This piece carries the magnet ring of a small sealed motor on its 6 mm stainless shaft, between two ball bearings. The motor drives a boat's water jet at 4,800 rpm, with 0.24 N m at peak, and the piece also passes 20 N of thrust from the shaft to either bearing.

Measure from the rear face of the front bearing's inner ring. The aft bearing's inner ring begins at 42 mm. Both inner rings are 8.9 mm across; what surrounds them must not be touched. The shaft has a 2 mm cross hole at 9 mm. The magnet ring has a steel back, is 10 mm in bore, 18 mm outside and 22 mm long, and must lie from 15 to 37 mm, true to the shaft. Around it all, stay within 18.8 mm diameter for the stator.

The inside is dry. Eighty a year.

Magnets that run close to a stator need a seat true to the bore, so this is a turned part with both cut in one chucking. It is of 316, like the shaft. The ring has its own steel back, so the hub needn't be magnetic.

The hub fills the 42 mm between the bearings and passes thrust by its ends. These are 8.5 mm across, so they press on the 8.9 mm inner rings only. The bore is 6.02 mm.

The seat is 9.96 mm, which leaves 0.04 mm for epoxy. At peak torque the bond carries 240 / 4.98 = 48 N over 688 mm², or 0.07 MPa. A 12 mm collar ends at 15 mm and sets the ring's place along the shaft.

The cross hole goes through that collar, where the wall is thickest. A 10 mm spring pin lies 1 mm below the surface at each end and takes 240 / 6 = 40 N at each side of the shaft.

The part in CadQuery (millimetres):

```python
"""Rotor hub. Pinned to the shaft between the bearings. The magnet ring is bonded against its collar. z points aft; the rear face of the front bearing's inner ring, from which the brief measures, is at z = 9."""

import cadquery as cq

DRIVE_PIN = 2
SHAFT_D = 6
BEARING = (15, 5)
BEARING_AT = (4, 51)
STATOR = (32, 18.8, 22)
STATOR_AT = 24
ROTOR, BOND = (18, 10), 0.04  # outside and bore; the play of a bonded seat
ROTOR_HUB, ROTOR_PIN_AT = (8.5, 12, 3), 18  # its ends, which meet the inner rings only; its collar; the length of its front end

HUB_FROM, HUB_BORE, HUB_SEAT = BEARING_AT[0] + BEARING[1], SHAFT_D + 0.02, (ROTOR[1] - BOND) / 2
HUB_PROFILE = [
    (ROTOR_HUB[0] / 2, HUB_FROM), (ROTOR_HUB[0] / 2, HUB_FROM + ROTOR_HUB[2]), (ROTOR_HUB[1] / 2, HUB_FROM + ROTOR_HUB[2]), (ROTOR_HUB[1] / 2, STATOR_AT),
    (HUB_SEAT, STATOR_AT), (HUB_SEAT, STATOR_AT + STATOR[2]), (ROTOR_HUB[0] / 2, STATOR_AT + STATOR[2] + 1.5), (ROTOR_HUB[0] / 2, BEARING_AT[1])]

hub = (
    cq.Workplane("XZ")
    .polyline([(HUB_BORE / 2, HUB_FROM), *HUB_PROFILE, (HUB_BORE / 2, BEARING_AT[1])])
    .close()
    .revolve(360, (0, 0, 0), (0, 1, 0))
)
pin_hole = cq.Workplane("YZ").center(0, ROTOR_PIN_AT).circle(DRIVE_PIN / 2).extrude(ROTOR_HUB[1], both=True)

result = hub.cut(pin_hole)
```
